- A vertical steering pin turns in two 6205 ball bearings (25 bore, 52 outside, 15 wide). One screw at the pin's top clamps both inner rings against a shoulder below.
- This part carries the clamp force from one inner ring to the other, so that it does not pass through the balls.
- Datum: lower face of the lower bearing. The upper face of the upper bearing lies 98 mm above it.
- Inner rings measure 33.6 mm over their outside. The pin is 24.4 mm between the bearings, but its 25 mm upper end has to pass through the part.
- The fixed housing between the bearings has a 46 mm bore. Its two shoulders, 68 mm apart, bear on the outer rings.
- Clamp force: up to 30 kN, static. The part turns with the pin, 70 degrees each way.
- Greased surroundings, some damp.
- Quantity: 300 a year.

Two 15 mm bearings within 98 mm leave 68 mm between the inner rings, and that is the length. The housing's shoulders hold the outer rings the same 68 mm apart, so a spacer that came out shorter would send the clamp force through the balls. It is therefore faced to 68 mm +0.1/0, and needs shoulders at 68 mm 0/-0.1. The rest is a matter of wall.

The outside is 32 mm, just under the inner ring's 33.6 mm, so the part presses on the inner ring alone and stays 7 mm clear of the housing all round. The 26 mm bore lets the pin's 25 mm end through with 0.5 mm a side.

A small outer chamfer leaves an end face of 31 over 26 mm. The inner ring's bore is itself rounded by up to 1.5 mm at its corner, so the two may touch only from 28 mm outward, on 139 mm². At 30 kN the pressure there is 216 MPa, which S355 carries with a factor of 1.6.

Drawn tube already has the 3 mm wall, so the lathe only faces both ends to length and chamfers them. Facing also gives ends square to the axis, which keeps the clamped rings from tilting. Tumbling and zinc plating finish it.

The part in CadQuery (millimetres):

```python
"""Kingpin spacer. Between the inner rings, so that the kingpin's screw does not load the balls.

Its lower end lies on z = 0, which is 15 above the lower face of the lower bearing.
"""

import cadquery as cq

BEARINGS = {"6205": (25, 33.6, 52, 15), "6902": (15, 19.2, 28, 7), "6001": (12, 17.1, 28, 8), "6900": (10, 13.8, 22, 6)}
POCKET_Z = 212
NOSE_T = 15
HEAD_TUBE_L = 100
NOSE_Z = POCKET_Z - NOSE_T
HUB_Z = NOSE_Z + HEAD_TUBE_L

KINGPIN_SEAT = NOSE_Z + 2

length = HUB_Z - KINGPIN_SEAT - 2 * BEARINGS["6205"][3]

result = (
    cq.Workplane("XY")
    .circle(32 / 2)
    .extrude(length)
    .edges("%CIRCLE")
    .chamfer(0.5)
    .faces(">Z")
    .workplane()
    .hole(26)
)
```
